- The spindle of a drone's direct-drive lift motor. Magnets and propeller are both fixed to the motor's bell, so the shaft carries lift and bending but no drive torque.
- Datum: underside of the lower bearing, z up.
- Bearings: 12 mm bore, at z = 0 to 6 and 28 to 34. The shaft must slide into them.
- A wave washer on the upper bearing works at 0.8 mm height.
- Bell: 15.00 mm bore, z = 41 to 49.
- Propeller hub: sits on the bell and is centred by an 18 mm bore.
- From below, an M5 × 10 screw with a 1.2 mm washer holds the lower bearing. The screw is set in thread-locking compound, and the bearing's inner ring is fixed to the shaft with retaining compound; the upper ring stays free to slide.
- Lift 160 N upward; hub moment 3 N m; 4,400 rpm.
- Rain and spray reach it. 1,200 a year.

Lift pulls the bell upward, so the shaft ends in a head above it. The press fit, 15.04 mm in 15.00, then carries no lift: it centres the bell and holds up its weight at rest. The same head, 17.94 mm across and 3 mm high, centres the propeller hub.

Below the bell a shoulder at z = 34.8 presses the wave washer to its working height. From there down the shaft is 11.98 mm, a sliding fit, so no assembly force goes through the balls. The M5 thread is 11 mm deep for a screw that reaches 8.8 mm.

An 8 mm bore, 30 mm deep from the top, saves weight. At the upper bearing the section still has 135 mm³, so 3 N m gives 22 MPa. The bore stops 8.6 mm short of the tap drill.

Every surface is round about one axis, which makes it a lathe part. Stainless 303 cuts freely and needs no plating on its fits.

CAD program (build123d, mm):

```python
"""Motor shaft. z = 0 lies 13 mm above the underside of the lower bearing."""

from build123d import *

PITCH = {3: 0.5, 4: 0.7, 5: 0.8, 6: 1, 8: 1.25}  # ISO metric coarse
BEARING = (12, 24, 6)
BEARING_Z = (-13, 15)
BEARING_FIT = (0.02, 0.01)
WAVE_T = 0.8
BELL_Z = (28, 36)
SHAFT_SEAT, SHAFT_HEAD, SHAFT_HOLLOW, SHAFT_THREAD, PRESS = 15, (18, 3), (8, 30), 11, 0.04
DOWN = (Align.CENTER, Align.CENTER, Align.MAX)
CUT = Mode.SUBTRACT


def facing(at, normal):
    """A place whose z axis is the normal."""
    return Plane(at, z_dir=normal).location


def turned(*profile, axis=Axis.Z, mode=Mode.ADD):
    """Revolves (radius, place along the axis) points."""
    with BuildSketch(Plane.XZ if axis == Axis.Z else Plane.XY) as outline:
        Polygon(*(profile if axis == Axis.Z else [(x, r) for r, x in profile]), align=None)
    revolve(outline.sketch, axis, mode=mode)


def drilled(spots, d, depth):
    with Locations(*spots):
        Cylinder(d / 2, depth, align=DOWN, mode=CUT)


def tapped(spots, d, depth):
    """Blind threads, over a tap drill that goes three pitches deeper."""
    drilled(spots, d, depth)
    drilled(spots, d - PITCH[d], depth + 3 * PITCH[d])


BASE_END = BEARING_Z[1] + BEARING[2]
SHAFT_TOP, SHAFT_END = BELL_Z[1] + SHAFT_HEAD[1], BEARING_Z[0]

r, seat, head, shoulder = (BEARING[0] - BEARING_FIT[0]) / 2, (SHAFT_SEAT + PRESS) / 2, SHAFT_HEAD[0] / 2 - 0.03, BASE_END + WAVE_T
with BuildPart() as shaft:
    turned((0, SHAFT_END), (r - 0.5, SHAFT_END), (r, SHAFT_END + 0.5), (r, shoulder), (seat - 0.2, shoulder), (seat, shoulder + 1), (seat, BELL_Z[1]),
           (head, BELL_Z[1]), (head, SHAFT_TOP - 0.5), (head - 0.5, SHAFT_TOP), (0, SHAFT_TOP))
    drilled([Pos(0, 0, SHAFT_TOP)], *SHAFT_HOLLOW)
    tapped([facing((0, 0, SHAFT_END), (0, 0, -1))], 5, SHAFT_THREAD)

result = shaft.part
```
